Steel side plates, 4 mm thick, cover each track frame of a mower and must stand 7 mm off the frame's 6 mm steel wall. At two points on each side they are held by an M10 screw from outside, through an 11 mm hole. We need the piece that keeps the gap there and gives the screw its hold, since nobody can reach a nut inside the frame. At one of the points the same screw also carries a lashing ring, which pulls down and forward with 5,000 N along the plate, 12 mm outside its face. Below that screw the frame's wall has a slot, in which the track idler's block and screw head slide; its edge runs 12.8 mm under the screw's axis. Mud and stones get everywhere. With four per machine, that is 400 a year.

The frame's wall alone would give an M10 screw 6 mm of thread, only 0.6 of its diameter. A 7 mm ring welded to the outside fills the gap exactly and brings the thread to 13 mm. Ring and wall are drilled and tapped together after welding, so the thread runs on without a step.

The ring is 25 mm across, which gives the plate a firm seat round its 11 mm hole. The lashing pull acts 7 + 4 + 12 = 23 mm from the wall. That makes 115 N·m. The weld, 3 mm thick at its throat, can't run all round here: the slot leaves only 12.8 − 12.5 = 0.3 mm of wall under the ring, and a bead there would jam the idler. So the lowest quarter of the ring must stay unwelded. The downward pull presses that side on the wall and stretches the top of the weld, where the other three quarters give 960 mm³ and about 120 MPa. S235 yields at 235 MPa.

It is simply a slice of S235 round bar, sawn to length. The thread is masked when the frame is powder-coated.

CAD program (build123d, mm):

```python
"""Plate boss."""

from collections import defaultdict
from functools import cache
from build123d import *

PLATE_GAP = 7


def break_edges(p, t, size):
    """Breaks the cut edges along both faces of a sheet or tube, t thick. Screw holes stay square."""
    if size:
        normals = defaultdict(list)
        for face in p.faces():
            for edge in face.edges():
                normals[edge].append(face.normal_at(edge @ 0.5))
        square = [edge for edge, pair in normals.items() if len(pair) == 2 and pair[0].get_angle(pair[1]) > 60]
        chamfer([edge for edge in square if abs(edge.length - t) > 0.1 and not (edge.is_closed and edge.length < 50)], size)


@cache
def make_plate_boss():
    return tube_length(25, 7.5, PLATE_GAP)


def tube_length(d, wall, length, edge=0):
    with BuildPart() as p:
        with BuildSketch():
            Circle(d / 2)
            if wall:
                Circle(d / 2 - wall, mode=Mode.SUBTRACT)
        extrude(amount=length)
        break_edges(p, wall, edge)
    return p.part


result = make_plate_boss()
```
